Where the shaft leaves our servo motor, dust and splashes must be kept from the front bearing (IP54, together with the bearing's own seal). The shaft is 17.01 mm across there and turns at up to 8,000 rpm; we can't afford friction or wear on it.

Take the shaft's shoulder as z = 0, positive outward. The aluminium housing offers a 30 mm bore, open toward the front, with a stop at z = -2.4 and a 28 mm bore behind it. Customers push hubs of up to 28 mm across against the shoulder, and these must turn freely. The place sees -20 to 120 °C. Plan for 20,000 a year.

A rubbing lip would run at π x 17 mm x 133 turns/s = 7 m/s, with heat and wear, so I use a plain ring with a narrow gap. Its bore is 17.4 mm, which leaves 0.2 mm all round the shaft.

It is 1.6 mm thick. Resting on the stop, its face lies 0.8 mm behind the shoulder, so a hub seated there runs clear.

The outside is 30.08 mm, a press fit that needs no screws or glue. The ring is aluminium, like the housing. A steel one would lose about 0.03 mm of that 0.08 mm at 120 °C.

I turn it from 6061-T6 tube and part it off, which wastes little metal and gives bore and rim in one clamping. A 0.3 mm chamfer on the inner side leads it into the seat, and a 0.2 mm one breaks the front edge.

CAD program (CadQuery, mm):

```python
"""Shaft shield. Z points outward, but z = 0 is the ring's inner face, which rests on the stop 2.4 behind the shaft's shoulder."""

import cadquery as cq

SHIELD_D = 30
SHIELD_T = 1.6
SHIELD_PRESS = 0.08
SHIELD_GAP = 0.2                    # to the shaft
FRONT_BEARING = (17, 40, 12, 24.4)  # 6203: bore, outside, width, outside of the inner ring; only the bore is used here, as the shaft's nominal diameter

outer, inner = (SHIELD_D + SHIELD_PRESS) / 2, FRONT_BEARING[0] / 2 + SHIELD_GAP
shield = (
    cq.Workplane("XZ")
    .polyline([(inner, 0), (outer - 0.3, 0), (outer, 0.3), (outer, SHIELD_T - 0.2), (outer - 0.2, SHIELD_T), (inner, SHIELD_T)])
    .close()
    .revolve(360, (0, 0, 0), (0, 1, 0))
)

result = shield
```
